Inside a sealed radar housing a turntable spins at 900 rpm, face down, and a 110 g antenna has to hang from it. Take the turning axis at the table's face as datum. The table has two M3 threads, 12 mm to each side and 12 mm behind the axis. The antenna's main plate, 9 mm thick, stands upright with its back on the axis and has two M3 threads in that back, 12 mm to each side and 30 mm below the table; a second, smaller plate reaches out behind the axis from 65 mm down. The turning parts should balance about the axis as nearly as they can. The housing keeps the air dry. 10,000 a year.

Two screw faces at a right angle make an angle section. One of 25 x 40 x 2 mm in 6061-T6, sawn to 40 mm, drilled with four 3.4 mm holes and tumbled to take off the burrs, needs no bending and no tool of its own. In dry air it can stay bare.

Its upright leg has its outer face on the turning axis, as the antenna's back does. The main plate then lies wholly in front of the axis, its middle 4.5 mm off. Carrier and second plate lie behind and counter it. Alone, the 110 g at that offset would pull with 0.11 kg × (94 rad/s)² × 4.5 mm = 4.4 N, so even the unbalanced case is light work for 2 mm of metal.

The leg is 40 mm long, which puts 10 mm of metal beyond the lower screws and ends 25 mm above the second plate.

CAD program (CadQuery, mm):

```python
"""Antenna carrier, drawn upside down: the origin is the turning axis at the table's face, z runs down from the table, and y points behind the axis."""

import cadquery as cq

CARRIER = (25, 40, 2, 40)
CARRIER_SCREW = (12, 12, 30)
CARRIER_BORE = 3.4

width, height, wall, length = CARRIER
x, y, z = CARRIER_SCREW

carrier = (
    cq.Workplane("YZ")
    .polyline([(0, 0), (width, 0), (width, wall), (wall, wall), (wall, height), (0, height)])
    .close()
    .extrude(length / 2, both=True)
)
foot_bores = cq.Workplane("XY").pushPoints([(x, y), (-x, y)]).circle(CARRIER_BORE / 2).extrude(wall)
back_bores = cq.Workplane("XZ").pushPoints([(x, z), (-x, z)]).circle(CARRIER_BORE / 2).extrude(-wall)

result = carrier.cut(foot_bores).cut(back_bores)
```
